Close the camera housing of a small quadcopter from behind. Take sizes from its tilt axis, with the lens level. The front half is a barrel of 5.6 mm radius and 16.3 mm length that ends in the plane of the axis, with 1.15 mm holes, 2.8 deep, 5.9 mm to each side. The joined housing turns on 3 mm trunnions reaching 10.4 mm out, half of each on either piece.

The camera module inside ends 1.2 mm behind the axis and must not slip back. Its ribbon, 12.5 mm wide, leaves rearward 2.3 mm above the axis. The tilt must stop at level and at 30° down. For this the body offers a wall whose top is 1.7 mm above the axis, 5.8 to 6.8 mm back, and a shelf 5.8 mm above the axis that reaches 5.3 mm back. Make 300,000 a year.

I make this half as an ABS moulding with a 0.95 mm curved wall and 1.1 mm end walls, drawn along the lens like a shallow cup. Two 1.1 mm pins, 1.8 long and chamfered, line it up with the front half while the joint is bonded. Half trunnions at its ends complete the 3 mm pins.

A 2 mm post inside reaches to 1.2 mm behind the axis, just at the module's back, so the module can't slide out of its seat. The ribbon leaves through a slot 12.9 mm wide and 1 mm high.

Two lugs on the back do both stops. Each reaches 6.6 mm behind the axis, and its underside is 1.7 mm above it, so it lies on the wall at level. Its top is at 2.9 mm: at 30° the corner has risen to 6.6 sin 30° + 2.9 cos 30° = 5.8 mm and meets the shelf. It is then 4.3 mm behind the axis, still under the shelf.

The model, in OpenSCAD:

```openscad
// Camera back.

$fn = 96;

THIN = 0.95;  // ribs and small mouldings
DRAFT = 1.0;
FINE_DRAFT = 0.6;  // ribs, bosses and pockets
CAMERA_Z = 8.4;
CAMERA_TILT = 30;
DECK_Z = 14.2;
BOSS_D = 3;
BARREL_R = 5.6;
BARREL_HALF = 8.15;
TRUNNION_D = 3;
TRUNNION_X = 10.4;
CAMERA_PIN_X = 5.9;
CAMERA_PIN_D = 1.1;
CAMERA_PIN_L = 1.8;
STOP_LUG_X = 7.3;
STOP_LUG_W = 1.3;
STOP_LUG_Y = 6.6;
STOP_LUG_Z = 1.7;
RIBBON_W = 12.9;  // passes the 12.5 end of a 24-way ribbon
RIBBON_Z = 2.3;
SENSOR_Y1 = 1.2;
CHAMFER = 0.2;
eps = 0.01;

// The height of the lug that meets the shelf at the end of the tilt.
stop_lug_top = (DECK_Z - CAMERA_Z - STOP_LUG_Y * sin(CAMERA_TILT)) / cos(CAMERA_TILT);

module block(x0, x1, y0, y1, z0, z1) {
    translate([x0, y0, z0])
        cube([x1 - x0, y1 - y0, z1 - z0]);
}

module both() {
    children();
    mirror([1, 0, 0]) children();
}

// Half of the barrel, toward +y; with depth, the room in it.
// The open side is extended by over.
module half_barrel(depth = 0, over = 0) {
    half = BARREL_HALF - 1.15 * depth;
    x0 = half + over * tan(DRAFT);
    x1 = half - 8 * tan(DRAFT);
    intersection() {
        rotate([0, 90, 0])
            cylinder(r = BARREL_R - depth, h = 2 * half + 1, center = true);
        linear_extrude(height = 16, center = true)
            polygon([[-x0, -over], [x0, -over], [x1, 8], [-x1, 8]]);
    }
}

module half_trunnions() {
    intersection() {
        rotate([0, 90, 0])
            hull() {
                cylinder(d = TRUNNION_D, h = 2 * (TRUNNION_X - CHAMFER), center = true);
                cylinder(d = TRUNNION_D - 2 * CHAMFER, h = 2 * TRUNNION_X, center = true);
            }
        block(-TRUNNION_X - 1, TRUNNION_X + 1, 0, TRUNNION_D, -TRUNNION_D, TRUNNION_D);
    }
}

// A round post that has its diameter at y0 and narrows toward y1.
module along_y(diameter, x, y0, y1, angle = 0) {
    length = abs(y1 - y0);
    translate([x, y0, 0])
        rotate([y1 > y0 ? -90 : 90, 0, 0])
            cylinder(r1 = diameter / 2, r2 = diameter / 2 - length * tan(angle), h = length);
}

// pin bosses, and a post behind the sensor
module fittings() {
    intersection() {
        union() {
            both() along_y(BOSS_D + 0.2, CAMERA_PIN_X, BARREL_R, 0, FINE_DRAFT);
            along_y(2, 0, BARREL_R, SENSOR_Y1, DRAFT);
        }
        half_barrel(THIN / 2);
    }
    both() hull() {
        along_y(CAMERA_PIN_D, CAMERA_PIN_X, 0.1, -CAMERA_PIN_L + CHAMFER);
        along_y(CAMERA_PIN_D - 2 * CHAMFER, CAMERA_PIN_X, 0.1, -CAMERA_PIN_L);
    }
}

module camera_back() {
    difference() {
        union() {
            difference() {
                union() {
                    half_barrel();
                    half_trunnions();
                    both() block(STOP_LUG_X - STOP_LUG_W / 2, STOP_LUG_X + STOP_LUG_W / 2,
                                 BARREL_R - 1.5, STOP_LUG_Y, STOP_LUG_Z, stop_lug_top);
                }
                half_barrel(THIN, eps);
            }
            fittings();
        }
        block(-RIBBON_W / 2, RIBBON_W / 2, 2, STOP_LUG_Y, RIBBON_Z - 0.5, RIBBON_Z + 0.5);
    }
}

camera_back();
```
